Joins a robot's forearm to the reducer that rolls it, and shields that reducer.
- Datum: roll axis; z = 0 is the reducer's output face, z toward the forearm.
- Output: 60 mm disc standing 4 mm proud of its case; eight M4 × 20 screws on a 42 circle, driven from the forearm's side; 4 mm pin on that circle.
- Reducer case: 77 mm across, with screw heads reaching 45 mm radius at z = −19.
- Elbow's fixed nose: 96 mm across, from z = −37 to a shoulder of 106 mm at z = −53.
- Forearm: face at z = 11, 86 across, 58 bore; eight M5 × 16 screws on a 72 circle, heads toward the reducer; 5 mm pin on that circle.
- Loads: 187 N m bending, 51 N m torque.
- A 6 mm key marks zero against the nose's shoulder.
- 1,000 a year.

All the fits are round and coaxial, so I turn it from 6061-T6 and drill the bolt circles afterwards. A 60 mm recess, 3 mm deep, centres it on the output disc and leaves 1 mm to the case. A 2 mm spigot centres the forearm.

Between them is a plate 13 mm thick at the M4 screws, which leaves 7 mm of them in the reducer. The inner circle is the hard-worked one: 187 N m puts 4 × 187 / (8 × 0.042) = 2.2 kN on the worst M4. The M5 heads sink into 10 mm pockets, 6 deep, so that they clear the reducer.

From the plate a skirt runs back to z = −52, 1 mm short of the elbow's shoulder and flush with its 106 mm. Its inside opens to 99 mm, which gives 1.5 mm of air round the fixed nose. A 6 mm notch in the rim takes the zero key.

The model, in build123d:

```python
"""Neck."""

from collections import namedtuple
from math import cos, hypot, radians, sin, tan
from build123d import *

FOREARM = 420
LEAD = 0.5
EASY_PLAY = 0.05  # off the radius of a pilot that places no gear or bearing against another
PITCH = {3: 0.5, 4: 0.7, 5: 0.8, 6: 1, 8: 1.25, 10: 1.5, 12: 1, 25: 1.5}
TAP_DRILL = {3: 2.5, 4: 3.3, 5: 4.2, 6: 5, 8: 6.8, 10: 8.5, 12: 11, 25: 23.5}
CLEAR = {3: 3.4, 4: 4.5, 5: 5.5, 6: 6.6, 8: 9}
DOWEL_LONG, ZERO_KEY = {4: 8, 5: 10, 6: 16}, 6  # at an axis's zero a gauge pin or a key this wide enters both of its links
BORE_LEAD_ANGLE = 30
UP = (0, 0, 1)
DOWN = (0, 0, -1)
FAR = (0, 1, 0)
REAR = (1, 0, 0)
Reducer = namedtuple("Reducer", "output face out_circle out_screw out_count body flange seat back length circle screw count bore")
ROLL_GEAR = Reducer(60, 10, 42, 4, 8, 77, 90, 22, 29, 32, 84, 3, 12, 8)
ROLL_PLATE = 12
NECK_R = 53
NECK_SEAM = -90
ROLL_SEAT = -102
STUB_END = 266
STUB_R = 43
NECK_KNEE = 292
NECK_PILOT, NECK_CIRCLE = 58, 72


def facing(at, out, x=None):
    """The plane through a point whose normal points out."""
    across, normal = Vector(x or (FAR if out[0] else REAR)), Vector(out)
    return Plane(origin=at, z_dir=out, x_dir=across - normal * across.dot(normal))


ROLL_MOTOR = ROLL_GEAR.back + ROLL_PLATE
ROLL_OUTPUT = FOREARM + ROLL_SEAT - ROLL_MOTOR


def polar(r, angle):
    return r * cos(radians(angle)), r * sin(radians(angle))


def bolt_circle(d, count, start=0.0, centre=(0, 0)):
    return [(centre[0] + u, centre[1] + v) for u, v in (polar(d / 2, start + 360 * k / count) for k in range(count))]


def output_holes(gear, centre=(0, 0)):
    return bolt_circle(gear.out_circle, gear.out_count, 0, centre)


def dowel_hole(gear, centre=(0, 0)):
    return bolt_circle(gear.out_circle, 1, 180 / gear.out_count, centre)


def dowel_size(gear):
    return min(gear.out_screw, max(DOWEL_LONG))


def spots(out, level, points):
    """Points of the face that is square to one axis, at that level; each is given by its two other coordinates."""
    k = [abs(c) for c in out].index(1)
    return [(*p[:k], level, *p[k:]) for p in points]


Cut = namedtuple("Cut", "kind at out size depth over through")


def drilled(out, level, points, d, depth, through=True):
    return Cut("drill", spots(out, level, points), out, d, depth, 0, through)


def reamed(out, level, points, d, depth, through=True):
    return Cut("ream", spots(out, level, points), out, d, depth, 0, through)


def pinned(out, level, points, d):
    """For one half of a dowel: the reamer stops short, and leaves a shoulder that keeps the pin from wandering."""
    return reamed(out, level, points, d, DOWEL_LONG[d] / 2 + 0.2, False)


def recess(out, level, points, d, depth, over=0):
    return Cut("recess", spots(out, level, points), out, d, depth, over, False)


def flare(lead, angle=BORE_LEAD_ANGLE):
    """By how much a lead-in cone changes a radius."""
    return lead * tan(radians(angle))


def pocket(out, level, points, size, depth, over=0):
    """size: width, height and corner radius."""
    return Cut("pocket", spots(out, level, points), out, size, depth, over, False)


def zero_notch(out, level, centre, depth, long=14, across=False):
    return pocket(out, level, [centre], (long, ZERO_KEY, 2.2) if across else (ZERO_KEY, long, 2.2), depth)


def pilot_hole(cut):
    """Diameter and full depth of the drill that goes ahead of a tap or reamer."""
    if cut.kind == "tap":
        return TAP_DRILL[cut.size], cut.depth + 2.5 * PITCH[cut.size]
    return round(cut.size - (0.2 if cut.size <= 13 else 0.5), 1), cut.depth + 1


def chamfered(profile):
    """The corners of a turned profile; a third number breaks that corner by so much."""
    points = []
    for before, corner, after in zip([profile[-1], *profile], profile, [*profile[1:], profile[0]]):
        for other in (before, after) if len(corner) == 3 else ():
            share = corner[2] / hypot(other[0] - corner[0], other[1] - corner[1])
            points.append((corner[0] + (other[0] - corner[0]) * share, corner[1] + (other[1] - corner[1]) * share))
        if len(corner) == 2:
            points.append(corner)
    return points


def turned(profile, on=Plane.XY):
    """A profile of (radius, height) revolved about the plane's normal."""
    with BuildPart() as part:
        with BuildSketch(Plane(on.origin, on.x_dir, -on.y_dir)):
            with BuildLine():
                Polyline(*chamfered(profile), close=True)
            make_face()
        revolve(axis=Axis(on.origin, on.z_dir))
    return part.part


def cutter(cut):
    """What one feature takes away, with its mouth at the origin."""
    if cut.kind in ("face", "pocket"):
        with BuildPart() as block:
            with BuildSketch(Plane.XY.offset(-cut.depth)):
                RectangleRounded(*cut.size) if cut.kind == "pocket" else Rectangle(*cut.size)
            extrude(amount=cut.depth + cut.over)
        return block.part
    if cut.kind == "seal_seat":
        r, lead = cut.size[0] / 2, cut.size[1]
        return turned([(0, 0), (r + flare(lead), 0), (r, -lead), (r, -cut.depth), (0, -cut.depth)])
    r = cut.size / 2
    wall = [(r, cut.over), (r, -cut.depth)]
    if cut.kind == "seat":
        wall = [(r + LEAD, 0), (r, -LEAD), (r, -cut.depth)]
    if cut.kind == "ream":
        wall = [(r + 0.3, 0), (r, -0.3), (r, -cut.depth)]
    if cut.kind == "sink":
        head, r = 1.12 * cut.size, CLEAR[cut.size] / 2  # ISO 10642
        wall = [(head, 0), (r, r - head), (r, -cut.depth)]
    floor = [(0, -cut.depth - (0.3 * cut.size if cut.kind == "drill" and not cut.through else 0))]
    if cut.kind in ("tap", "ream") and not cut.through:
        d, deep = pilot_hole(cut)
        floor = [(d / 2, -cut.depth), (d / 2, -deep), (0, -deep - 0.3 * d)]
    return turned([(0, wall[0][1]), *wall, *floor])


def machine(cuts):
    """Takes the features off the part that is being built."""
    tools = [(cut, cutter(cut)) for cut in cuts.values()]
    add([facing(at, cut.out).location * tool for cut, tool in tools for at in cut.at], mode=Mode.SUBTRACT)


NOSE_D = 96
NECK_FRONT, NECK_BACK = ROLL_OUTPUT - STUB_END, ROLL_OUTPUT - FOREARM - NECK_SEAM + 1
NECK_PROFILE = [(14, 0, LEAD), (ROLL_GEAR.output / 2, 0), (ROLL_GEAR.output / 2, -3, LEAD), (42, -3), (47, -16), (NOSE_D / 2 + 1.5, -30),
                (NOSE_D / 2 + 1.5, NECK_BACK, LEAD), (NECK_R, NECK_BACK, 0.8),
                (NECK_R, ROLL_OUTPUT - NECK_KNEE, 4), (STUB_R, NECK_FRONT - 3), (STUB_R, NECK_FRONT), (NECK_PILOT / 2 - EASY_PLAY, NECK_FRONT),
                (NECK_PILOT / 2 - EASY_PLAY, NECK_FRONT + 2, LEAD), (14, NECK_FRONT + 2, LEAD)]
NECK_CUTS = dict(heads=recess(DOWN, -3, bolt_circle(NECK_CIRCLE, 8, 22.5), 10, 6),
                 forearm=drilled(UP, NECK_FRONT, bolt_circle(NECK_CIRCLE, 8, 22.5), CLEAR[5], NECK_FRONT - 3),
                 output=drilled(UP, NECK_FRONT + 2, output_holes(ROLL_GEAR), CLEAR[4], NECK_FRONT + 2),
                 forearm_dowel=pinned(UP, NECK_FRONT, bolt_circle(NECK_CIRCLE, 1), 5),
                 output_dowel=pinned(DOWN, 0, dowel_hole(ROLL_GEAR), dowel_size(ROLL_GEAR)),
                 zero=zero_notch(DOWN, NECK_BACK, (NECK_R - 2, 0), 6, across=True))

with BuildPart() as neck:
    add(turned(NECK_PROFILE))
    machine(NECK_CUTS)

result = neck.part
```
